Please design the seat for the rear ball bearing of a servo motor. The bearing is 52 mm outside and 15 mm wide; take its front face as zero. Its outer ring must slide lengthwise in the seat under a 200 N spring washer as the shaft warms, and it carries up to 490 N across the axis.

The seat sits in the hub of an aluminium die-cast end shield. That hub is 63 mm outside, starts 0.5 mm in front of the bearing and runs on behind it. The shield may run 80 K above room temperature, and the bearing must not become loose enough to rattle. We need 5,000 a year.

Bored straight into aluminium, a 52 mm seat would open by 9e-6 × 52 × 80 = 0.037 mm more than the bearing grows. The sliding ring would also wear it. So the seat is a plain steel ring, turned and parted from tube, with its outside knurled so that the shield can be cast round it and grip it.

The bore is 52 H6, to be held in the finished shield, which lets the ring slide with little play. The casting squeezes the steel ring as it cools and may leave it slightly off centre, so this bore must be cut afterwards. A steel ring turned to 52 mm would have no metal left for that cut, so it goes into the die with a bore of 51.4 mm, which leaves 0.3 mm a side. The wall is 2.5 mm once the bore is cut to 52 mm, so the outside is 57 mm from the start and 3 mm of aluminium remains within the 63 mm hub. The ring is 13 mm long and stops 1 mm short of each bearing face. Aluminium then closes over both its ends and holds it lengthwise. At 490 N the seat sees only 490 / (52 × 13) = 0.7 MPa, so mild steel is enough.

The model, in CadQuery:

```python
"""Rear bearing bush as it goes into the die, drawn without its knurl; z = 0 is its rear end, 14 mm behind the bearing's front face."""

import cadquery as cq

REAR_BEARING = (25, 52, 15)
BUSH_WALL, BUSH_SHORT = 2.5, 1  # the wall once bored; the bush stops short of each face of the bearing
BORE_STOCK = 0.3  # left on each side of the bore, which is cut to 52 H6 in the cast shield

_, bore, width = REAR_BEARING
bush = (
    cq.Workplane("XY")
    .circle(bore / 2 + BUSH_WALL)
    .circle(bore / 2 - BORE_STOCK)
    .extrude(width - 2 * BUSH_SHORT)
)

result = bush
```
